A robot's driven wheel hangs on a carrier block that slides up and down two fixed vertical posts. This part carries the two plain bushes that run on one post. Heights are from the block's top face, z = 0.

- Post: 12 mm diameter.
- Block: 44 mm thick, with an 18 mm reamed hole on the post's axis.
- Bushes: body 14 mm diameter and 14 mm long, flange 20 mm diameter and 1 mm thick, one at each end.
- Rubber stops on the post: faces at z = -55 and z = +105. The bushes' flanges must meet them after 10 mm of travel down and 14 mm up.
- A coil spring of 23 mm inside diameter stands on the block round this part.
- Side load: up to 170 N at the lower bush and 100 N at the upper.
- Indoors, in peroxide fog. 600 a year.

The stops and the travel put the flanges at z = -45 and +91. Less 1 mm of flange at each end, the sleeve runs from -44 to +90, 134 mm long. That uses all the length there is, which keeps the bushes' side forces low.

It is turned from drawn 6061 tube. The lower 44 mm are 17.95 mm in diameter and leave 0.05 mm in the block's hole for retaining compound. Above, the sleeve is 20 mm: the step stands on the block and sets the height, and the spring keeps 1.5 mm of clearance all round.

Each end has a 14 mm seat, 15 mm deep, so the bush's flange lands before its end does. Between the seats the bore is 13 mm and clears the post.

The weakest section lies just under the step: 100 N × 84 mm on a 17.95 / 13 mm tube gives about 20 MPa.

CAD program (FreeCAD, mm):

```python
"""Guide sleeve. Its shoulder stands on the carrier at z = 0; each end takes a bush."""

import FreeCAD as App
import Part
from FreeCAD import Vector

WHEEL_D = 170
AXLE_Z = WHEEL_D / 2
AXLE_FLATS = 16
CASTOR_H = 70
CHASSIS_T = 6
CHASSIS_Z = CASTOR_H + CHASSIS_T
CARRIER = (130, 30, 44)
BUSH_OD = 14
BUSH_L = 15
SLEEVE_D, SLEEVE_BORE, SLEEVE_SEAT, SLEEVE_PLAY = 20, 13, 18, 0.05  # inside each spring, a sleeve sets the carrier's bushes 121 apart
BUMP = 14
STOP_RING = (19, 6)
GUIDE_L = 12
KEEPER_DROP = 4
DECK_T = 4
LOWER_Z = 268
POST_L = LOWER_Z - DECK_T - CHASSIS_Z
CARRIER_TOP = AXLE_Z + AXLE_FLATS / 2 + CARRIER[2]
KEEPER_Z = CHASSIS_Z + POST_L - KEEPER_DROP
SLEEVE_TOP = KEEPER_Z - GUIDE_L - STOP_RING[1] - BUMP - 1


def turned(*profile):
    """A piece turned about z from its half section (diameter, z)."""
    points = [Vector(d / 2, 0, z) for d, z in profile]
    face = Part.Face(Part.makePolygon(points + points[:1]))
    return face.revolve(Vector(0, 0, 0), Vector(0, 0, 1), 360)


seat_d, foot, top = SLEEVE_SEAT - SLEEVE_PLAY, -CARRIER[2], SLEEVE_TOP - CARRIER_TOP

result = turned((BUSH_OD + 1, foot), (seat_d - 1, foot), (seat_d, foot + 0.5), (seat_d, 0), (SLEEVE_D, 0), (SLEEVE_D, top), (BUSH_OD + 1, top), (BUSH_OD, top - 0.5),
              (BUSH_OD, top - BUSH_L), (SLEEVE_BORE, top - BUSH_L - 1), (SLEEVE_BORE, foot + BUSH_L + 1), (BUSH_OD, foot + BUSH_L), (BUSH_OD, foot + 0.5))
Part.show(result)
```
